We need the top front member of a welded base under a water tank. It closes the frame between two corner legs and carries the edge of the tank's deck.

Datum: middle of the tank's front, heights from the floor.
- The legs' inner faces are at x = ±948.8 mm; the legs are 50 mm square.
- The deck lies on the beam at 798. A 50 mm wide post props it at x = 0, with its head at 748.
- Vertical M10 bolts pass through at x = ±917, each in a 16 mm sleeve that runs the full depth.
- Cover-panel inserts need 7 mm holes in the front face at x = ±330, height 773.

Operators lean on this edge: take 1 kN anywhere. Splashes are normal. We build 20 a year.

The deck at 798 and the post's head at 748 leave 50 mm of depth, which suits standard 50 mm square steel tube. The worst place for the 1 kN is halfway between leg and post, a clear span of 924 mm: 1,000 x 0.924 / 4 = 231 N m. A 2 mm wall has a section modulus of about 5.7 cm³, so it sees 41 MPa and sags about 0.6 mm. A thicker wall would only add weight.

I saw it square to 1,897.6 mm to fit between the legs. The bolts would crush a thin tube, so 16.2 mm holes through top and bottom take the sleeves, which carry the clamping force. The two 7 mm holes go through the front wall only. S235 welds readily to the rest of the base, and paint protects it from the splashes.

The part in build123d (millimetres):

```python
"""Front beam; the origin is the middle of the tube, 773 above the floor, with x along it, -y to the front and z up."""

from build123d import *

SIDES = (-1, 1)
Y = Vector(0, 1, 0)
Z = Vector(0, 0, 1)
CUT = Mode.SUBTRACT
LENGTH = 2000
PANEL_T = 1.2
LIGHT_TUBE = (50, 2, 4)
RIVET_NUT_D = 7
SLEEVE_HOLE = 16.2
FRAME_X = LENGTH / 2 - PANEL_T - 25
PANEL_SCREW_X = (-330, 330)
POST_X = LENGTH / 2 - 30
FOOT_BOLT = 53


def bosses(d, points, way, length, mode=Mode.ADD):
    with Locations(*[Plane(p, z_dir=way) for p in points]):
        Cylinder(d / 2, length, align=(Align.CENTER, Align.CENTER, Align.MIN), mode=mode)


def drilled(d, points, way, depth):
    bosses(d, points, way, depth, CUT)


def tube_section(size, wall, radius):
    with BuildSketch(Plane.YZ) as sketch:
        RectangleRounded(size, size, radius)
        RectangleRounded(size - 2 * wall, size - 2 * wall, radius - wall, mode=CUT)
    return sketch.sketch


with BuildPart() as piece:
    extrude(tube_section(*LIGHT_TUBE), FRAME_X - 25, both=True)
    drilled(SLEEVE_HOLE, [(a * (POST_X - FOOT_BOLT), 0, 25) for a in SIDES], -Z, 50)
    drilled(RIVET_NUT_D, [(x, -25, 0) for x in PANEL_SCREW_X], Y, 4)

result = piece.part
```
